Join a servo motor to a long splined shaft inside a robot's elbow, where no tool can reach once the motor is on. From the motor's flange face, the Ø22 mm motor shaft has its shoulder at 10 mm and its end at 55 mm; a 6 mm key, 2.5 mm proud, lies from 12 to 37 mm. The driven shaft begins at 60 mm with 16 mm of spline, module 1 with 15 teeth and Ø17 mm over the tips, then has a Ø12.3 mm neck up to a Ø17 mm shoulder at 90.75 mm. Around both turns a hollow wheel of Ø40 mm bore, at another speed. The torque is 14.3 Nm, 21 Nm at peak, reversing, at 2,800 rpm. Each year takes 300.

A screw that worked loose could not be reached, so I let the two shafts themselves hold the coupling. It is a sleeve 80 mm long, from the motor's shoulder at 10 mm to 90 mm, and the driven shaft's shoulder stands 0.75 mm beyond. It can float only by that much and the driven shaft's own end play.

Outside it is Ø36, which leaves 2 mm to the wheel turning round it. The Ø22 bore runs 50 mm deep, 5 mm past the motor shaft's end. The remaining 30 mm has the spline. Its broach is smaller than the bore, so it passes right through.

The keyway cannot run through, so it is slotted from the open end into a groove, Ø29 and 5 mm wide, where the tool runs out. The wall there is 3.5 mm. At 21 Nm it sees about 4 MPa in torsion.

I turn it from 42CrMo4, for the sake of the spline's flanks under reversing load.

CAD program (CadQuery, mm):

```python
"""J6 coupling, along z from the motor towards the driven shaft; the motor's flange face is at z = 127."""

from math import acos, cos, degrees, pi, radians, sin, tan
import cadquery as cq

LEAD_IN = 0.5  # chamfer on shaft ends, spigots and seats, and on the cut edges that a hand meets
PRESSURE_ANGLE = radians(20)


def polar(radius, angle):
    return radius * cos(radians(angle)), radius * sin(radians(angle))


class Teeth:
    """Involute teeth of a gear or a spline."""

    def __init__(self, module, count, backlash=0.05):
        self.module = module
        self.count = count
        self.backlash = backlash

    @property
    def radius(self):
        return self.module * self.count / 2

    @property
    def tip(self):
        return self.module * (self.count + 2)

    @property
    def bore(self):
        """The hole that a hub has before this spline is broached."""
        return self.module * (self.count - 2) + 0.2

    def half_angle(self, r):
        """Half a tooth's thickness at radius r, in degrees."""
        roll = acos(min(self.radius * cos(PRESSURE_ANGLE) / r, 1))
        at_pitch = (pi * self.module / 2 - self.backlash) / (2 * self.radius)
        return degrees(at_pitch + tan(PRESSURE_ANGLE) - PRESSURE_ANGLE - tan(roll) + roll)


class Shaft:
    """A shaft end with a DIN 6885 key."""

    def __init__(self, d, key, proud):
        self.d = d
        self.key = key  # width
        self.proud = proud  # of the key over the shaft

    @property
    def keyway(self):
        return self.d / 2 + self.proud + 0.3


SHAFT_SHOULDER = 10  # in front of the flange
MOTOR_SHAFT = Shaft(22, 6, 2.5)
GEARBOX_X = (127, 267)
J6_SPLINE = Teeth(1, 15, 0.03)

start, step, end = GEARBOX_X[0] + SHAFT_SHOULDER, 187, 217
outside = 36
relief = (29, 166, 171)  # a groove in the bore, into which a keyway runs out: diameter, from, to


def spline_hole(teeth):
    """The corners of the broach for a hub on this spline."""
    full = Teeth(teeth.module, teeth.count, backlash=-0.02)
    radii = (teeth.bore / 2 - 0.1, teeth.radius - teeth.module / 3, teeth.radius + teeth.module / 3, teeth.tip / 2 + 0.1)
    flank = [(r, full.half_angle(r)) for r in radii]
    tooth = [(r, -a) for r, a in flank] + flank[::-1]
    return [polar(r, 360 * k / teeth.count + a) for k in range(teeth.count) for r, a in tooth]


# half section (radius, z), with a lead-in on every edge
r_out, r_shaft, r_spline = outside / 2, MOTOR_SHAFT.d / 2, J6_SPLINE.bore / 2
section = [
    (r_out - LEAD_IN, start),
    (r_out, start + LEAD_IN),
    (r_out, end - LEAD_IN),
    (r_out - LEAD_IN, end),
    (r_spline + LEAD_IN, end),
    (r_spline, end - LEAD_IN),
    (r_spline, step + LEAD_IN),
    (r_spline + LEAD_IN, step),
    (r_shaft, step),
    (r_shaft, start + LEAD_IN),
    (r_shaft + LEAD_IN, start),
]
coupling = cq.Workplane("XZ").polyline(section).close().revolve(360, (0, 0), (0, 1))

groove = cq.Workplane("XY").workplane(offset=relief[1]).circle(relief[0] / 2).extrude(relief[2] - relief[1])
keyway = (
    cq.Workplane("XY")
    .workplane(offset=start)
    .box(MOTOR_SHAFT.keyway, MOTOR_SHAFT.key, relief[1] - start, centered=(False, True, False))
)
broach = cq.Workplane("XY").workplane(offset=start).polyline(spline_hole(J6_SPLINE)).close().extrude(end - start)

result = coupling.cut(groove).cut(keyway).cut(broach)
```
